- Joins four motor coils in parallel to one phase lead.
- Sits upright in a plastic groove 1 wide, mean radius 46.4. Datum: the groove's floor. The groove's walls end 3.5 above it.
- Two stops leave it an arc of 352°. Angles run from its first end.
- Coil wires, 0.63 bare and 0.7 over the enamel, arrive radially at 78.5°, 168.5°, 258.5° and 348.5°, and must cross above the walls.
- The phase lead, 1.5 mm², leaves outward at 191°, higher than the coil wires.
- Wires are laid in from above, then fused or brazed.
- 9.7 A in the lead continuously, 29 A for seconds.
- Yearly need: 30,000.

The lead sits between the second and third coils, so each side of the hoop carries only half the phase current. A section of 0.8 × 2.5 = 2 mm² then sees 4.85 / 2 = 2.4 A/mm² continuously and 7.3 at peak.

I stamp it as a flat copper strip with its tabs, about 285 mm long, roll it to a hoop and tin it. Cut as a flat washer it would waste the whole middle of the sheet.

Each coil tab is a fork 2.8 wide with a 0.8 slot for the 0.7 wire. The slot's floor is 5.3 up, 1.8 above the plastic walls, so a tool can pinch it shut. The lead's fork is 4 wide with a 1.7 slot, and its floor is at 6.6 so that the lead passes over the coil wires.

The part in OpenSCAD (millimetres):

```openscad
// U ring.

$fn = 360;

TEETH = 12;
BUS_R = 46.4;
BUS_T = 0.8;
BUS_H = 2.5;
BUS_START = 266.5;
BUS_ARC = 352;
// a tab for a coil's end, from the bus ring's lower edge
FORK_W = 2.8;
FORK_SLOT = 0.8;
FORK_FLOOR = 5.3;
FORK_H = 7.5;
// a tab for a phase lead
LEAD_FORK_W = 4;
LEAD_FORK_SLOT = 1.7;
LEAD_FORK_FLOOR = 6.6;
LEAD_FORK_H = 9.3;
LEAD_ANGLE = 97.5;

SLOT_ANGLE = 180 / TEETH;
eps = 0.01;

// Each tab is a fork that stands clear above the connection ring:
// a coil's end is laid in it, and it is pinched shut and fused. The wider fork takes the phase lead's core.
module fork(angle, width, slot, floor_z, height) {
    half = [
        [width / 2, BUS_H - eps],
        [width / 2, height],
        [slot / 2, height],
        [slot / 2, floor_z]
    ];
    rotate([0, 0, angle - BUS_START])
        translate([BUS_R - BUS_T, 0, 0])
            rotate([90, 0, 90])
                linear_extrude(height = 2 * BUS_T)
                    polygon(concat(half, [for (i = [3:-1:0]) [-half[i][0], half[i][1]]]));
}

module bus_tabs() {
    for (k = [0:3:TEETH - 1])
        fork(2 * SLOT_ANGLE * k - SLOT_ANGLE, FORK_W, FORK_SLOT, FORK_FLOOR, FORK_H);
    fork(LEAD_ANGLE, LEAD_FORK_W, LEAD_FORK_SLOT, LEAD_FORK_FLOOR, LEAD_FORK_H);
}

// A disc that is open from the end of the ring's arc to its start
module open_disc() {
    linear_extrude(height = BUS_H)
        difference() {
            circle(r = BUS_R + BUS_T);
            polygon([
                [0, 0],
                2 * BUS_R * [cos(BUS_ARC), sin(BUS_ARC)],
                [2 * BUS_R, 0]
            ]);
        }
}

intersection() {
    translate([0, 0, -eps])
        linear_extrude(height = LEAD_FORK_H + 2 * eps)
            difference() {
                circle(r = BUS_R + BUS_T / 2);
                circle(r = BUS_R - BUS_T / 2);
            }
    union() {
        bus_tabs();
        open_disc();
    }
}
```
